Three of these join a cabinet door to its 6 mm hinge pins, 3,600 a year. Seen from the pin's axis, the door's inside face is 7 mm away on one side and the inside of its heel flange 7 mm away at right angles to it, with a 1.5 mm radius where they meet; a doubling plate on the door ends 5.5 mm beyond the axis, on the side away from the flange. The piece works in a 13 mm gap between two fixed knuckles, whose common root passes 6.2 mm from the axis while the door swings through 110 degrees, and it must carry 1,770 N from the pin when the open door is pushed. Indoor use, coated with the door, which is earthed through its hinge pins, so the bores must stay bare.

I make a small fork: a back that lies on the door and two ears that carry the pin. It is 2 mm S355, laser cut and bent, then bored 6.2 mm through both ears at once so that the holes line up. The bores are plugged while the door is coated, so that the pins touch bare steel. Bearing pressure is 1,770 / (2 x 2 x 6), about 74 MPa.

The fork is 11.6 mm wide, which leaves 0.7 mm to each knuckle. It is 12.5 mm long, so one end butts against the heel flange and the other meets the doubling plate, and both can be welded.

The ears end 5 mm past the axis, and their swinging corner has a 5 mm radius. No point there is more than 5.5 mm from the axis, so it passes the root at 6.2; a square corner would reach 7.4 and strike it. A 1.5 mm notch at the flange end clears the door's inside bend.

The part in build123d (millimetres):

```python
"""Hinge lug. Fork between the knuckles; its back is welded to door and doubler, its ears to the flange. Origin: on the pin."""

from build123d import *

SHEET, BEND_R = 1.5, 1.5  # the door's sheet and the inside radius of its bend
HINGE_IN = 8.5  # from the door's face and side to the pin
LUG_W, LUG_EAR, LUG_T, LUG_R = 11.6, 5.5, 2, 1.6  # width, reach from the pin to the doubler, thickness, inside bend radius
LUG_CHIN = 5  # from the pin to the edge that passes the knuckles' root
PIN_BORE = 6.2
UNDER = (Align.CENTER, Align.CENTER, Align.MAX)
CUT = Mode.SUBTRACT


def folded(plane, corners, thick=SHEET, radius=BEND_R):
    """Section of a bent strip whose middle runs through the corners; radius is the inside one."""
    path = [Vector(corner) for corner in corners]
    ways = [(b - a).normalized() for a, b in zip(path, path[1:])]
    left, right, rounds = [], [], []
    for point, a, b in zip(path, [ways[0], *ways], [*ways, ways[-1]]):
        mitre = Vector(0, 0, 1).cross(a + b) * (thick / 2 / (1 + a.dot(b)))
        left.append(point + mitre)
        right.append(point - mitre)
        if turn := a.cross(b).Z:
            rounds += [(left[-1], radius + thick * (turn < 0)), (right[-1], radius + thick * (turn > 0))]
    with BuildSketch(plane) as section:
        Polygon(*right, *left[::-1], align=None)
        for corner, size in rounds:
            fillet(section.vertices().sort_by_distance(corner)[0], size)
    return section.sketch


def both_sides(half):
    """The corners of a symmetric section, from those of its right half."""
    return [(-u, v) for u, v in half[::-1]] + half


bored = True

seat, ear = HINGE_IN - SHEET, (LUG_W - LUG_T) / 2
with BuildPart() as lug:
    fork = both_sides([(ear, seat - LUG_T / 2), (ear, -LUG_CHIN)])
    extrude(folded(Plane.XZ.offset(-seat), fork, LUG_T, LUG_R), seat + LUG_EAR)
    fillet(lug.edges().filter_by(Axis.X).group_by(Axis.Z)[0].group_by(Axis.Y)[0], LUG_CHIN)
    with Locations((0, seat, seat)):  # the notch clears the door's bend
        Box(LUG_W, 2 * BEND_R, LUG_T + LUG_R, align=UNDER, mode=CUT)
    if bored:
        Cylinder(PIN_BORE / 2, LUG_W, rotation=(0, 90, 0), mode=CUT)

result = lug.part
```
